A radio push-button lies in a cloth pocket on the palm of a glove. This part is its floor, on the side toward the hand.

Datum: the middle of the plane on which board and cover rest; X across the hand, Y toward the fingers, Z out of the palm.

1. The cover's rim is 64 × 21 mm with 3 mm corners. Inside, it is 61.6 × 18.6 mm with 1.8 mm corners, and must not shift sideways.
2. The circuit board is 52 × 17.6 × 1 mm, centred, taped down, with 2 mm holes at (-4.6, -6.4) and (23.5, -6.4).
3. Two countersunk 2.2 × 6.5 screws, heads 4.4 mm, come from below at x = ±28.5 into the cover.
4. With the cover off, a 16 mm coin cell at x = -14.2 slides out toward +Y, from z = 1 upward.
5. The hand grips hard on it, so nothing may stick out below.
6. 20,000 a year.

The cell has to slide out sideways, so the shell has no walls at all. It is a flat ABS plate, 64 × 21 × 1.5 mm, and the cover brings the sides.

Four pins, 1.8 mm thick and 2 mm high, stand in the corners at x = ±29.5, y = ±8 mm. They fit the cover's inside corners with about 0.2 mm of play and keep it from shifting, well clear of the cell's way out.

Two pegs of 1.9 mm go through the board's 2 mm holes. They place it while the tape holds it down. All pins and pegs are chamfered at the top.

The screw holes are countersunk 1 mm deep, so the heads lie flush and 0.5 mm of straight hole remains above them. The underside's edge is rounded by 0.8 mm for the palm.

One mould half forms the underside with its countersinks, the other the pins and pegs, so there are no slides.

The part in FreeCAD (millimetres):

```python
"""Sensor shell. The sensor's floor. With the cover off, the cell slides out over its edge.

Here z = 0 is the underside; the brief's datum, on which board and cover rest, is at z = SENSOR_FLOOR."""

import math

import FreeCAD as App
import Part
from FreeCAD import Vector

DRAFT = 1
SCREW_D = 2.2
SENSOR_L = 64
SENSOR_W = 21
SENSOR_R = 3
SENSOR_FLOOR = 1.5
SENSOR_SCREW_X = 28.5
SUNK_HEAD_D = 4.4
PIN_X, PIN_Y, PIN_D, PIN_H = 29.5, 8, 1.8, 2  # four pins locate the cover
BOARD_PEGS, PEG_D = ((-4.6, -6.4), (23.5, -6.4)), 2


def outline(z, inset=0):
    """The shell's rounded outline at height z, drawn in by inset."""
    x, y = SENSOR_L / 2 - SENSOR_R, SENSOR_W / 2 - SENSOR_R
    corners = [(x, y, 0), (-x, y, 90), (-x, -y, 180), (x, -y, 270)]
    arcs = [
        Part.makeCircle(SENSOR_R - inset, Vector(cx, cy, z), Vector(0, 0, 1), start, start + 90)
        for cx, cy, start in corners
    ]
    edges = []
    for arc, following in zip(arcs, arcs[1:] + arcs[:1]):
        side = Part.LineSegment(arc.valueAt(arc.LastParameter), following.valueAt(following.FirstParameter))
        edges += [arc, side.toShape()]
    return Part.Wire(edges)


def sensor_screw_places():
    return [Vector(x, 0, 0) for x in (-SENSOR_SCREW_X, SENSOR_SCREW_X)]


def sensor_countersinks(below=0.5):
    hole = SCREW_D + 0.2
    sunk = (SUNK_HEAD_D - hole) / 2
    head = Part.makeCylinder(SUNK_HEAD_D / 2, below, Vector(0, 0, -below))
    cone = Part.makeCone(SUNK_HEAD_D / 2, hole / 2, sunk)
    shank = Part.makeCylinder(hole / 2, SENSOR_FLOOR - sunk, Vector(0, 0, sunk))
    countersink = head.multiFuse([cone, shank])
    return [countersink.translated(place) for place in sensor_screw_places()]


inset = SENSOR_FLOOR * math.tan(math.radians(DRAFT))
shell = Part.makeLoft([outline(0, inset), outline(SENSOR_FLOOR)], True, True)
shell = shell.makeFillet(0.8, [e for e in shell.Edges if e.CenterOfMass.z < 0.001])

pins = [
    Part.makeCylinder(PIN_D / 2, PIN_H, Vector(x, y, SENSOR_FLOOR))
    for x in (-PIN_X, PIN_X)
    for y in (-PIN_Y, PIN_Y)
]
pegs = [Part.makeCylinder(PEG_D / 2 - 0.05, PIN_H, Vector(x, y, SENSOR_FLOOR)) for x, y in BOARD_PEGS]
shell = shell.multiFuse(pins + pegs).removeSplitter()
top = SENSOR_FLOOR + PIN_H
shell = shell.makeChamfer(0.3, [e for e in shell.Edges if e.CenterOfMass.z > top - 0.001])
shell = shell.cut(sensor_countersinks())

result = shell
Part.show(result)
```
